A spring-applied brake has a fixed plate that stands off its magnet body on three of these parts. They also guide the moving armature between the two.

- Magnet body: a counterbore 8.1 mm wide and 3 mm deep, with a 0.5 mm shim on its floor and an M4 thread below.
- Fixed plate: its near face stands 10.15 mm above the magnet body's face. An M4 screw passes through plate and spacer and clamps with about 3 kN.
- Armature: 4.8 mm thick, with notches 8.1 mm wide that slide 0.25 mm along the spacers. Its friction torque of 8 N m acts on a 47 mm radius and may rest on one spacer alone.
- All three must be equally long, since they set the brake's gap.
- Dry, closed housing; the part must not rust.
- 24,000 a year.

The length follows from the stack: 10.15 above the face and 2.5 in the counterbore make 12.65. Three equal lengths matter more than any other size, so both ends are ground.

At 24,000 a year a short plain sleeve is cheaper formed cold from wire than turned, with hardly any scrap. C10C is made for that, and zinc keeps rust off.

The outside is 8.0, which leaves 0.1 in the counterbore and in the armature's notches: free to slide, with little rocking. If one spacer takes all the torque, it sees 8 / 0.047 = 170 N, or 4.4 MPa on the notch's flank.

The bore is 4.5 for the M4 screw, so the wall is 1.75. Outer edges have 0.3 chamfers, which help it into the counterbore. About 27 mm² of end face remains on the plate, and 3 kN presses it with 111 MPa.

The part in CadQuery (millimetres):

```python
"""Brake spacer."""

import cadquery as cq

CLEARANCE = {2.5: 2.7, 3: 3.4, 4: 4.5, 5: 5.5}
YOKE_AT = 100
YOKE_L = 18
BRAKE_GAP = 0.25
ARMATURE_T = 4.8
DISC_CORE_T = 2.5
LINING_T = 1.3
DISC_T = DISC_CORE_T + 2 * LINING_T
SPACER_D = 8
SPACER_SEAT = (8.1, 3)
GAP_SHIM = (5, 7.9, 0.5)  # under each spacer, picked by the measured armature and disc to set the gap
POLE_AT = YOKE_AT + YOKE_L
FIXED_AT = POLE_AT + BRAKE_GAP + ARMATURE_T + DISC_T
SPACER_AT = POLE_AT - SPACER_SEAT[1] + GAP_SHIM[2]
SPACER_L = FIXED_AT - SPACER_AT

spacer = (
    cq.Workplane("XY")
    .circle(SPACER_D / 2)
    .extrude(SPACER_L)
    .edges("%CIRCLE")
    .chamfer(0.3)
    .faces(">Z")
    .workplane()
    .hole(CLEARANCE[4])
)

result = spacer
```
